Beside a wafer robot's fork, a fibre-optic sensor looks for the wafer, and this part holds it on the fork's holder. The holder is 6 mm thick with a flat side face; measure from that face, its front edge and its mid-height. An M2 thread lies 4 mm behind the edge at mid-height. The sensor's axis runs forward, 5.5 mm out from the face and 0.6 mm below mid-height, and its tip must reach 37 mm ahead of the edge, or 29 mm on one fork. Behind the tip come 22 mm of thin needle, then a barrel 3 mm across and 14 mm long, then 14 mm of sleeve, 2.6 mm across, and a 2.2 mm fibre that leaves to the rear. Forks above and below close up to 7.25 mm pitch, and 15 mm is free sideways. We need 1,200 a year.

Neighbouring forks come within 7.25 mm, so the bar is as thick as its holder, 6 mm. It is milled from 6061-T6, 45 mm long and 10 mm wide.

A 3.05 mm hole from the front guides the barrel. It is only 21 mm deep; behind it a groove 3.4 mm wide, open below, takes the fibre, so no long thin hole has to be drilled. An M3 set screw from the outer side, 4.5 mm ahead of the holder's edge, grips the barrel at either tip position.

One M2 screw holds the bar, which weighs under 8 g. Its counterbore leaves 1.5 mm of metal under the head. The head then ends 3.5 mm from the holder's face, and the barrel begins at 4 mm, so the sensor passes in front of it. The bar must therefore be screwed on before the sensor goes in. Over the front 9.5 mm the outer face is 0.3 mm lower.

The model, in FreeCAD:

```python
"""Sensor bar.

x runs forward and z up, with z = 0 at the holder's mid-height. The holder's side face is y = -42 and its front edge x = 8; the bar lies outside that face, toward -y.
"""

import FreeCAD as App
import Part
from FreeCAD import Vector

HOLDER_T = 6
BAR_REAR, BAR_FRONT, BAR_IN, BAR_OUT, BAR_LAND = -26, 19, 42, 52, (9.5, 0.3)
FIBRE_Y, FIBRE_Z = -47.5, -0.6  # the sensor's axis
BAR_SCREW_X = 4
BAR_SET_X = 12.5
CLEARANCE = {2: 2.4, 2.5: 2.9, 3: 3.4, 4: 4.5, 5: 5.5}
COUNTERBORE = {2: 4.2, 2.5: 5.2, 3: 6.2, 4: 8, 5: 9.5}


def slab(xs, ys, zs):
    """A box between two values on each axis."""
    size = [b - a for a, b in (xs, ys, zs)]
    return Part.makeBox(*size, Vector(xs[0], ys[0], zs[0]))


def bore(x, z, d, depth):
    """A plain hole into the bar's outer face."""
    return Part.makeCylinder(d / 2, depth, Vector(x, -BAR_OUT, z), Vector(0, 1, 0))


screw_x = BAR_SCREW_X
land = BAR_LAND

bar = slab((BAR_REAR, BAR_FRONT), (-BAR_OUT, -BAR_IN), (-HOLDER_T / 2, HOLDER_T / 2))

# the fibre's groove, with a round end at x = 0
r = 3.4 / 2
top = 1.7
p1 = Vector(BAR_REAR, FIBRE_Y - r, top)
p2 = Vector(-r, FIBRE_Y - r, top)
p3 = Vector(-r, FIBRE_Y + r, top)
p4 = Vector(BAR_REAR, FIBRE_Y + r, top)
outline = Part.Wire([
    Part.LineSegment(p1, p2).toShape(),
    Part.Arc(p2, Vector(0, FIBRE_Y, top), p3).toShape(),
    Part.LineSegment(p3, p4).toShape(),
    Part.LineSegment(p4, p1).toShape(),
])
bar = bar.cut(Part.Face(outline).extrude(Vector(0, 0, -HOLDER_T)))

bar = bar.cut(slab((land[0], BAR_FRONT), (-BAR_OUT, land[1] - BAR_OUT), (-HOLDER_T, HOLDER_T)))

# the sensor's hole, from the front face into the groove
bar = bar.cut(Part.makeCylinder(3.05 / 2, BAR_FRONT + 2, Vector(-2, FIBRE_Y, FIBRE_Z), Vector(1, 0, 0)))

bar = bar.cut(bore(screw_x, 0, COUNTERBORE[2], BAR_OUT - BAR_IN - 1.5))
bar = bar.cut(bore(screw_x, 0, CLEARANCE[2], BAR_OUT - BAR_IN))
bar = bar.cut(bore(BAR_SET_X, FIBRE_Z, 3, BAR_OUT + FIBRE_Y))

result = bar.removeSplitter()
Part.show(result)
```
